Four of these carry the free-running track wheels of an underwater robot, 80 a year, flooded and never greased. Measured outward from the face of an aluminium boss, which has an M16 thread 32 deep, the wheel's two 20 mm polymer bushes have their end faces at 4.5 and 77.5; a loose collar, 20 mm in bore and 16 long, then keeps the wheel on by a 6 mm cross pin. A stone in the track loads the wheel with 3.2 kN, 40 mm from the boss, the track's edge lies at 116, and the wheel must come off without disturbing the axle.

Polymer bushes in salt water want a smooth shaft that doesn't rust, so I turn it from duplex stainless 1.4462 and passivate it. The journal is 19.94 mm.

A shoulder 30 mm in diameter and 4.3 thick seats on the boss and leaves the bush 0.2 mm of end play. Beside it the journal carries 3,200 × 35.7 / 778 = 147 MPa, below the 450 at which duplex yields.

Behind the shoulder are a 4 mm relief, 13 in diameter, and 20 mm of M16 thread. That neck is the weak spot, and it decides the steel: keeping the shoulder seated takes about 27 kN of preload, or 200 MPa, and tightening to that adds some 100 MPa of shear. Together they make √(200² + 3 × 100²) = 265 MPa, 60 above the roughly 205 at which 316 yields, but 185 below the yield of duplex. The neck still needs a load test. A 10 mm hexagon socket in the outer end tightens the axle without flats on the journal.

The pin's hole, 6.2 mm, lies at 85.7, which gives the collar 0.2 mm of play too. The end at 98 is chamfered 1 mm to enter the bushes.

The model, in FreeCAD:

```python
"""Axle."""

import math

import FreeCAD as App
import Part
from FreeCAD import Vector

SLIP = 0.06  # taken off a spigot that slides into its bore
TRACK_X = 210
WHEEL_T = 12
TWIN_GAP = 28
HUB_FLANGE_T = 5
HUB_RING_T = 8
TWIN_FACE = TWIN_GAP / 2 + WHEEL_T
HUB_ENDS = (-TWIN_FACE - HUB_RING_T, TWIN_FACE + 2 * HUB_FLANGE_T)
AXLE_D, AXLE_L, AXLE_THREAD, AXLE_THREAD_L, AXLE_SHOULDER_D = 20, 98, 16, 24, 30
AXLE_KEY, AXLE_KEY_DEPTH = 10, 7  # the hexagon socket that an axle is tightened by
BUSH_FLANGE_T = 1.5
END_PLAY = 0.2
COLLAR_L = 16
PIN_D = 6
HULL_W = 260
HULL_X = HULL_W / 2
SIDE_T = 8
SIDE_X = HULL_X + SIDE_T
BOSS_H = 32


def barrel(diameter, start, end):
    return Part.makeCylinder(diameter / 2, end - start, Vector(0, 0, start))


def hexagon(across, z):
    radius = across / 2 / math.cos(math.radians(30))
    angles = [math.radians(60 * i) for i in range(6)]
    points = [Vector(radius * math.cos(a), radius * math.sin(a), z) for a in angles]
    return Part.Face(Part.makePolygon(points + points[:1]))


def rims(part, *which):
    """The round edges about Z that have the given (diameter, z)."""
    return [e for e in part.Edges if isinstance(e.Curve, Part.Circle)
            and any(abs(e.Curve.Radius - d / 2) < 0.003 and (e.Curve.Center - Vector(0, 0, z)).Length < 0.003
                    for d, z in which)]


AXLE_X = SIDE_X + BOSS_H
AXLE_SHOULDER_T = TRACK_X + HUB_ENDS[0] - BUSH_FLANGE_T - END_PLAY - AXLE_X
AXLE_PIN_Z = TRACK_X + HUB_ENDS[1] + BUSH_FLANGE_T + END_PLAY + COLLAR_L / 2 - AXLE_X

journal, relief = AXLE_D - SLIP, 4
axle = barrel(AXLE_THREAD, -AXLE_THREAD_L, -relief).multiFuse([  # M16
    barrel(AXLE_THREAD - 3, -relief, 0),  # tightening would stretch this neck in 316, so the axle is duplex 1.4462
    barrel(AXLE_SHOULDER_D, 0, AXLE_SHOULDER_T),
    barrel(journal, AXLE_SHOULDER_T, AXLE_L),
]).removeSplitter()
axle = axle.cut(barrel(AXLE_KEY, AXLE_L - AXLE_KEY_DEPTH - 1, AXLE_L))
axle = axle.cut(hexagon(AXLE_KEY + 0.1, AXLE_L).extrude(Vector(0, 0, -AXLE_KEY_DEPTH)))
axle = axle.makeChamfer(1, rims(axle, (journal, AXLE_L)))
axle = axle.makeChamfer(1.5, rims(axle, (AXLE_THREAD, -AXLE_THREAD_L)))
axle = axle.cut(Part.makeCylinder(PIN_D / 2 + 0.1, AXLE_D, Vector(0, -AXLE_D / 2, AXLE_PIN_Z), Vector(0, 1, 0)))

result = axle
Part.show(result)
```
